Background: the upper deck of a ducted quadcopter closes the electronics bay and carries the battery and an action camera. Origin midway between the four motor axes, x left, y to the rear, mm.

Requirements:
- Rests on seven posts, 5 across with M3 threads, at (±14, −68.5), (±15, −36.5), (±17.5, 18) and (0, 72.5)
- Passes between four ducts of radius 42.5, centred at (±61.5, ±47.2), without touching
- Covers a video unit 37.8 wide, from y −31 to 13, lying 0.1 below it
- Battery behind the middle, pressing with 5.1 N at full climb, on a 15 wide strap round the deck
- Action camera over the front four posts, 4.2 N
- Antennas stand beside it, so it shouldn't block radio
- As light as the loads allow
- 300 needed yearly

Loads are small and antennas are near, so this is 1.5 mm phenolic laminate, which is light and doesn't conduct. It is drilled, then its windows and outline are milled.

The outline is a chain of arcs. Hollows beside the front ducts keep about 1.4 mm clear of them. Between the ducts the plate swells to 42 mm and covers the video unit's width, and behind the waist posts it narrows to 33 mm. Lobes surround the nose, waist and tail screw holes.

Eight windows take out about 650 mm², or 650 x 1.5 x 0.0014 = 1.4 g. They leave a spine and cross webs. The worst span is the 54.5 mm from the waist posts to the tail, where 17 mm of web remains. The battery at mid-span gives 6 x (5.1 x 54.5 / 4) / (17 x 1.5²) = 11 MPa, which is low for this laminate.

CAD program (FreeCAD, mm):

```python
"""Top plate."""

import math
import FreeCAD as App
import Part
from FreeCAD import Vector

M3_CLEAR = 3.2
TOP_T = 1.5
NOSE_POST, BAY_POST, WAIST_POST, TAIL_POST = (14, -68.5), (15, -36.5), (17.5, 18), (0, 72.5)
LOBE_R, WAIST_LOBE_R = 4.2, 3.5
NOSE_EDGE = [(0, -71, -8.5), (*NOSE_POST, LOBE_R)]
TAIL_LOBE = (*TAIL_POST, 3.7)
TOP_EDGE = [*NOSE_EDGE, (61, -50, -44), (1, -25, 20), (*WAIST_POST, WAIST_LOBE_R), (22.5, 27, -6), (11.5, 64.5, 5), TAIL_LOBE]
WINDOWS = [
    [(5, -28.5), (12.5, -22.5), (12.5, -13), (9, -13), (5, -20)],
    [(4, -10.5), (11.5, -5), (12.3, 2), (4, 2)],
    [(5, 31), (12.8, 37.5), (13, 48), (8.7, 48), (5, 42.5)],
    [(4, 51), (11.3, 56), (12, 63), (4, 63)],
]
WINDOW_R = 1.1


def both_sides(*places):
    """Each place on the left, then its twin on the right."""
    return [(side * x, y) for x, y in places for side in ((1, -1) if x else (1,))]


POSTS = both_sides(NOSE_POST, BAY_POST, WAIST_POST, TAIL_POST)


def lobed_outline(left):
    """A symmetric face whose edge runs round the circles (x, y, radius) of its left side and along their tangents."""
    ring = left + [(-x, y, r) for x, y, r in reversed(left) if x]
    tangents = []
    for (x0, y0, r0), (x1, y1, r1) in zip(ring, ring[1:] + ring[:1]):
        heading = math.atan2(y1 - y0, x1 - x0) - math.asin((r1 - r0) / math.hypot(x1 - x0, y1 - y0))
        outward = Vector(math.sin(heading), -math.cos(heading), 0)
        tangents.append((Vector(x0, y0, 0) + outward * r0, Vector(x1, y1, 0) + outward * r1))
    edges = []
    for (start, end), (following, _), (x, y, r) in zip(tangents, tangents[1:] + tangents[:1], ring[1:] + ring[:1]):
        centre = Vector(x, y, 0)
        # every arc turns less than half a circle
        middle = centre + ((end - centre) + (following - centre)).normalize() * abs(r)
        edges.append(Part.LineSegment(start, end).toShape())
        edges.append(Part.Arc(end, middle, following).toShape())
    return Part.Face(Part.Wire(edges))


outline = lobed_outline(TOP_EDGE)
plate = outline.extrude(Vector(0, 0, TOP_T))

windows = []
for corners in WINDOWS:
    points = [Vector(x, y, 0) for x, y in corners]
    window = Part.Face(Part.makePolygon(points + points[:1])).extrude(Vector(0, 0, TOP_T))
    upright = [e for e in window.Edges if e.BoundBox.ZLength > TOP_T / 2]
    window = window.makeFillet(WINDOW_R, upright)
    windows += [window, window.mirror(Vector(0, 0, 0), Vector(1, 0, 0))]

holes = [Part.makeCylinder(M3_CLEAR / 2, TOP_T + 2, Vector(x, y, -1)) for x, y in POSTS]

result = plate.cut(windows + holes)
Part.show(result)
```
